Behind the back of a folding chair, two crossed braces grow taller as the chair narrows. This part ties the foot of one brace to the upright beside it.

- Upright end: an M6 screw. Brace end: a 6 mm rivet. Both axes run fore and aft.
- Open, the pins are 111.75 mm apart and almost level. Folded, the brace's pin hangs below the other, about 113 mm away. Half-way, the pins would come about 14 mm closer together; the uprights can spring inward to absorb these differences.
- The part lies between a bracket face and the brace, 12 mm apart, with a 1 mm washer on each side.
- Estimated force along it: 1,000 N, from a 150 kg sitter and the back's spreader.
- Rain and dew; 120,000 a year.

With the washers in place, 10 mm of depth remains, and a flat tube fills it. I choose 20 × 10 × 0.8 mm in S235. At a pin hole, 33 mm² of metal is left, so 1,000 N gives about 30 MPa. Mild steel is therefore enough, and the cheaper grade serves.

The pins' distance is nearly the same open and folded, and the uprights spring to suit it in between, so a plain straight link with two round holes does the job without slots. The holes are 6.3 mm, 111.75 mm apart, and the tube runs 10 mm past each, for a length of about 132 mm. They pass through the 10 mm depth, so the pins bear on both walls.

Sawing, drilling and powder coating need no special tool. The open ends take standard plugs.

The part in CadQuery (millimetres):

```python
"""Short link."""

from math import cos, radians, sin
import cadquery as cq


def polar(length, angle):
    return cq.Vector(length * cos(radians(angle)), length * sin(radians(angle)))


SHORT_TUBE = (20, 10, 0.8)
TUBE_CORNER = 2
HOLE_6 = 6.3
OVERHANG = 10
UPRIGHT_X = 264
CROSSING = cq.Vector(0, 248)
LINK_PIVOT = cq.Vector(UPRIGHT_X, 10)
BRACE_ANGLE = 57.7
BRACE_LEG = 285
BRACE_FOOT = CROSSING + polar(BRACE_LEG, -BRACE_ANGLE)
SHORT_LINK = (BRACE_FOOT - LINK_PIVOT).Length


def tube_section(tube, inset):
    return (
        cq.Sketch()
        .rect(tube[0] - 2 * inset, tube[1] - 2 * inset)
        .vertices()
        .fillet(TUBE_CORNER - inset)
    )


def straight_tube(tube, start, end, holes):
    """Along x, with cross holes (x, d) along z."""
    plane = cq.Workplane("YZ", origin=(start, 0, 0))
    bore = plane.placeSketch(tube_section(tube, tube[-1])).extrude(end - start)
    piece = plane.placeSketch(tube_section(tube, 0)).extrude(end - start).cut(bore)
    for x, d in holes:
        piece = piece.cut(
            cq.Workplane("XY").center(x, 0).circle(d / 2).extrude(tube[1], both=True)
        )
    return piece


SHORT_LINK_CUT = (SHORT_TUBE, -OVERHANG, SHORT_LINK + OVERHANG, [(0, HOLE_6), (SHORT_LINK, HOLE_6)])

result = straight_tube(*SHORT_LINK_CUT)
```
